- Carries tooling on an enclosed ball screw axis; 600 a year.
- Datum: x, y from its centre, z from the mounting face.
- Guide block: top z 24, 60 x 76.3, M4 threads at 45 x 35; left edge needs a datum.
- Ball nut: axis z 39, body 28 x 32, flange against y −70, M5 on a 38 circle; 16 mm screw.
- Housing: deck z 56.5 to 60, slot x ±30; inside free to x ±45 and down to the guide rail's top, z 17.5.
- Sealing band 75 wide passes through, over 8 x 79 rollers at y ±44.2, under others at ±78.5; 4 mm axles, z 64.7.
- Tooling at z 78: M5 at 92 x 64, 5 mm pins 92 apart; 12 kg, 60 off centre. Thrust 510 N.
- Buffers, x ±33, z 47.5, strike y ±70.
- Grease enters at the right; ports at x 18.5: block y 33, nut z 46.5.
- Left: flag, M5 at y ±25, z 71.5. Sheet cover, both sides: M4 at y ±63, z 66.8.

Body, neck, wings and pads share one profile, so it is extruded in 6063-T6, sawn and milled. The die also forms the 19 mm screw tunnel and two 10 mm vents, which let air through as the carriage moves.

- The neck is 58 wide, 1 mm clear of the slot on each side. The wings pass 1 mm over the deck.
- The nut sits beyond the block's end. There the body reaches down to z 20 and gives the lower flange screws metal.
- The 7 mm wings see 136 N on one pad, 17 mm out: 136·17/(72·7²/6) = 4 N/mm².
- Between the side arms the middle is milled away past y ±36, so the band can dive under its outer rollers.
- The block's screws go in from above, in deep counterbores. A milled shoulder at x −30 aligns the block.
- Slanting feeds pass through the right wing, below the band, to drilled ducts.

CAD program (CadQuery, mm):

```python
"""Carriage."""

from math import cos, hypot, radians, sin, sqrt, tan
import cadquery as cq

STROKE = 200
OVERRUN = 10
LENGTH = 450
END = LENGTH / 2
AXIS_Z = 39  # ball screw
DECK_Z = 60
DECK_T = 3.5
SLOT_X = 30
RAIL_Z = 8
BLOCK_W = 60
BLOCK_H = 16
BLOCK_Z = RAIL_Z + BLOCK_H
BLOCK_HOLES = [(x, y) for y in (-17.5, 17.5) for x in (-22.5, 22.5)]
BRACKET_T = 20
INNER_Y = END - BRACKET_T
BUMPER_L = 25
LEAD_IN = 0.5  # at the mouths of the close bores
NUT_D = 28
NUT_L = 32
NUT_CIRCLE = 38
NUT_PLAY = 0.3  # the nut finds the screw's line in its seat before its screws are tightened
NUT_SCREW = NUT_CIRCLE / 2 * cos(radians(45))
PAD_X, PAD_INNER_X, PAD_Y, PAD_Z = 52, 40, 40, 78
PAD_HOLE_X, PAD_HOLE_Y = (PAD_X + PAD_INNER_X) / 2, 32
BODY_X, BODY_Z, SHOULDER_Z, NECK_X = 40, 20, DECK_Z - DECK_T - 1, SLOT_X - 1
BODY_Y = INNER_Y - BUMPER_L - STROKE / 2 - OVERRUN
LUG_Y = -39.5  # the nut's lug hangs past the block's end
DATUM_X, RELIEF_L = -BLOCK_W / 2, 18  # the block's shoulder, on the left, and the cutter's run-out before the lug
WING_UNDER_Z, WING_Z, WING_Y, WELL_Z, WELL_R = DECK_Z + 1, 68, 36, 58, 5.5
ARM_Y, ARM_Z = 83, 71.5  # low, so that the cover's sides can spring over them
VENT_X, VENT_Z, VENT_D, TUNNEL_D = 32.5, 33, 10, 19
SHEET = 0.8
HOOD_Z = 77.4
HOOD_SCREW_Y = 63
HOOD_SCREW_Z = 66.8
LIP_X, LIP_Z, LIP_T = 38, HOOD_Z - SHEET - 0.4, 2  # back the cover when a hand leans on it
ARM_X = PAD_X - SHEET
NIPPLE_Z = 70.5
FEED_D, FEED_SLOPE, DUCT_D, DUCT_X = 2.5, 18, 4, 18.5  # each feed slants through the wing, under the band, to a duct
BLOCK_PORT_Y = 33
NUT_PORT_Z = 7.5
SEAL_BORE, SEAL_CORD, SEAL_DEPTH = 5, 1, 0.8  # an O-ring round each port
BAND_T = 0.1
BAND_SLOPE = 16
BAND_R = 60
CROWN_SLOPE = 6
ROLLER_D = 8
AXLE_D = 4
PRESS_Y, PRESS_GAP = 78.5, 0.6  # the outer rollers ride on the wave's flanks, clear of the deck
ROLLER_Z, RIDE_R = DECK_Z + BAND_T + PRESS_GAP + ROLLER_D / 2, (ROLLER_D + BAND_T) / 2
WAVE_Y = PRESS_Y + sqrt((BAND_R - RIDE_R) ** 2 - (BAND_R - RIDE_R - PRESS_GAP) ** 2)  # where the band lifts off the deck
FOOT_Y, KNEE_L = WAVE_Y - BAND_R * tan(radians(BAND_SLOPE / 2)), BAND_R * tan(radians(BAND_SLOPE - CROWN_SLOPE) / 2)
KNEE_Z = ROLLER_Z - DECK_Z + RIDE_R * cos(radians(CROWN_SLOPE)) - KNEE_L * sin(radians(CROWN_SLOPE))  # over the deck
KNEE_Y = FOOT_Y - (KNEE_Z - BAND_T / 2) / tan(radians(BAND_SLOPE))
LIFT_Y = KNEE_Y - KNEE_L * cos(radians(CROWN_SLOPE)) - RIDE_R * sin(radians(CROWN_SLOPE))
ROLLERS = [(y, ROLLER_Z) for y in (-PRESS_Y, -LIFT_Y, LIFT_Y, PRESS_Y)]
FLAG_SCREW_Y = 25
FLAG_SCREW_Z = 71.5
BOTH = (-1, 1)
PITCH = {3: 0.5, 4: 0.7, 5: 0.8, 6: 1}
CORE = {3: 2.5, 4: 3.3, 5: 4.2, 6: 5}
CLEAR = {3: 3.4, 4: 4.5, 5: 5.5, 6: 6.6}
BLOCK_GRIP = 12.2  # under the block screws' heads; the longest screw stays off its hole's floor
FEED_WAY, FEED_L = (cos(radians(FEED_SLOPE)), 0, sin(radians(FEED_SLOPE))), (PAD_X - DUCT_X) / cos(radians(FEED_SLOPE))
DUCT_RUN, DUCT_RISE = BLOCK_PORT_Y - FLAG_SCREW_Y, NIPPLE_Z - FEED_L * FEED_WAY[2] - BLOCK_Z
DUCT_L = hypot(DUCT_RUN, DUCT_RISE)
SEAL_D = SEAL_BORE + 2 * SEAL_CORD


def mirrored(half):
    return half + [(-c[0], *c[1:]) for c in reversed(half)]


def box(x, y, z):
    """A box between the limits on each axis."""
    return (
        cq.Workplane("XY")
        .box(abs(x[1] - x[0]), abs(y[1] - y[0]), abs(z[1] - z[0]))
        .translate((sum(x) / 2, sum(y) / 2, sum(z) / 2))
    )


def tapped(face, at, m, depth):
    """Blind threads, each with its core drilled deeper."""
    return face.pushPoints(at).cboreHole(CORE[m], m, depth, depth + 2 * PITCH[m])


def carriage_section():
    # corners are (u, v) or (u, v, radius)
    corners = mirrored([(BODY_X, BODY_Z, 1), (BODY_X, SHOULDER_Z, 1), (NECK_X, SHOULDER_Z, 0.8), (NECK_X, WING_UNDER_Z, 0.8),
                        (PAD_X, WING_UNDER_Z), (PAD_X, PAD_Z), (PAD_INNER_X, PAD_Z), (PAD_INNER_X, LIP_Z),
                        (LIP_X, LIP_Z, 0.5), (LIP_X, LIP_Z - LIP_T, 0.5), (PAD_INNER_X, LIP_Z - LIP_T, 0.5), (PAD_INNER_X, WING_Z, 3)])
    section = cq.Sketch().polygon([c[:2] for c in corners + corners[:1]])
    for u, v, r in [c for c in corners if len(c) == 3]:
        section = section.reset().vertices(cq.selectors.NearestToPointSelector((u, v, 0))).fillet(r)
    return (
        section.reset()
        .push([(0, AXIS_Z)]).circle(TUNNEL_D / 2, mode="s").reset()
        .push([(s * VENT_X, VENT_Z) for s in BOTH]).circle(VENT_D / 2, mode="s").reset()
    )


def band_well(end):
    """The opening between the arms, where the band dives under its rollers."""
    return (
        box((-PAD_INNER_X, PAD_INNER_X), (end * WING_Y, end * (ARM_Y + 2 * WELL_R)), (WELL_Z, PAD_Z))
        .edges("|Z").fillet(WELL_R)
    )


carriage = cq.Workplane("XZ", origin=(0, ARM_Y, 0)).placeSketch(carriage_section()).extrude(2 * ARM_Y)
for e in BOTH:
    carriage = carriage.cut(band_well(e))
carriage = carriage.cut(box((DATUM_X, BODY_X), (LUG_Y, ARM_Y), (BODY_Z, BLOCK_Z)))
carriage = carriage.cut(box((-BODY_X, BODY_X), (LUG_Y, LUG_Y + RELIEF_L), (BODY_Z, BLOCK_Z)))
for e in BOTH:
    carriage = carriage.cut(box((-BODY_X, BODY_X), (e * BODY_Y, e * ARM_Y), (BODY_Z, WELL_Z)))
    carriage = carriage.cut(box((-PAD_X, PAD_X), (e * PAD_Y, e * ARM_Y), (ARM_Z, PAD_Z)))
    for s in BOTH:
        carriage = carriage.cut(box((s * ARM_X, s * PAD_X), (e * PAD_Y, e * ARM_Y), (WING_UNDER_Z, PAD_Z)))

# ball nut and its screws
front = cq.Workplane("XZ", origin=(0, -BODY_Y, AXIS_Z))
carriage = (
    carriage.copyWorkplane(front).pushPoints([(0, 0)])
    .cskHole(NUT_D + NUT_PLAY, NUT_D + NUT_PLAY + 2 * LEAD_IN, 90, NUT_L + 1)
)
carriage = tapped(carriage.copyWorkplane(front), [(s * NUT_SCREW, t * NUT_SCREW) for t in BOTH for s in BOTH], 5, 11.5)

# block screws
wing = cq.Workplane("XY", origin=(0, 0, WING_Z))
carriage = (
    carriage.copyWorkplane(wing).pushPoints(BLOCK_HOLES)
    .cboreHole(CLEAR[4], 8, WING_Z - BLOCK_Z - BLOCK_GRIP, WING_Z - BLOCK_Z)
)

# load screws and dowels
pads = cq.Workplane("XY", origin=(0, 0, PAD_Z))
carriage = tapped(carriage.copyWorkplane(pads), [(s * PAD_HOLE_X, e * PAD_HOLE_Y) for e in BOTH for s in BOTH], 5, 11)
carriage = carriage.copyWorkplane(pads).pushPoints([(s * PAD_HOLE_X, 0) for s in BOTH]).cboreHole(4.8, 5, 8, 9)

# flag screws
carriage = (
    carriage.copyWorkplane(cq.Workplane("YZ", origin=(-PAD_X, 0, 0)))
    .pushPoints([(e * FLAG_SCREW_Y, FLAG_SCREW_Z) for e in BOTH])
    .circle(5 / 2).cutBlind(PAD_X - LIP_X)
)

# cover screws and roller axles
for s in BOTH:
    arm = cq.Workplane("YZ", origin=(s * ARM_X, 0, 0))
    carriage = (
        carriage.copyWorkplane(arm)
        .pushPoints([(e * HOOD_SCREW_Y, HOOD_SCREW_Z) for e in BOTH])
        .circle(4 / 2).cutBlind(-s * (ARM_X - PAD_INNER_X))
    )
    carriage = (
        carriage.copyWorkplane(arm).pushPoints(ROLLERS)
        .circle((AXLE_D + 0.1) / 2).cutBlind(-s * (ARM_X - PAD_INNER_X))
    )

# O-ring on the block
carriage = (
    carriage.copyWorkplane(cq.Workplane("XY", origin=(0, 0, BLOCK_Z)))
    .pushPoints([(DUCT_X, BLOCK_PORT_Y)]).circle(SEAL_D / 2).cutBlind(SEAL_DEPTH)
)

# O-ring on the nut, and the duct to the nut
carriage = (
    carriage.copyWorkplane(front).pushPoints([(DUCT_X, NUT_PORT_Z)])
    .cboreHole(DUCT_D, SEAL_D, SEAL_DEPTH, BODY_Y - FLAG_SCREW_Y)
)

# grease nipples and feeds
nipples = cq.Workplane(cq.Plane(cq.Vector(PAD_X, 0, NIPPLE_Z), cq.Vector(0, 1, 0), cq.Vector(*FEED_WAY)))
nipple_points = [(e * FLAG_SCREW_Y, 0) for e in BOTH]
nipple_lead = 1  # the slanted taps start clear of the pad's side
carriage = tapped(carriage.copyWorkplane(nipples.workplane(offset=nipple_lead)), nipple_points, 5, 8.5 + nipple_lead)
carriage = carriage.copyWorkplane(nipples).pushPoints(nipple_points).hole(FEED_D, FEED_L - FEED_D / 2)

# grease plug, and the duct down from the plug
carriage = (
    carriage.copyWorkplane(wing).pushPoints([(DUCT_X, -FLAG_SCREW_Y)])
    .cboreHole(CORE[5], 5, 6.5, WING_Z - AXIS_Z - NUT_PORT_Z + DUCT_D / 2 + 0.5)
)

# duct to the block
port = cq.Vector(DUCT_X, BLOCK_PORT_Y, BLOCK_Z)
duct_way = cq.Vector(0, -DUCT_RUN / DUCT_L, DUCT_RISE / DUCT_L)
duct_depth = DUCT_L + DUCT_D / 2
carriage = carriage.cut(cq.Workplane(obj=cq.Solid.makeCylinder(DUCT_D / 2, duct_depth, port, duct_way)))
carriage = carriage.cut(  # the drill's point
    cq.Workplane(obj=cq.Solid.makeCone(DUCT_D / 2, 0, 0.3 * DUCT_D, port + duct_way * duct_depth, duct_way))
)

result = carriage
```
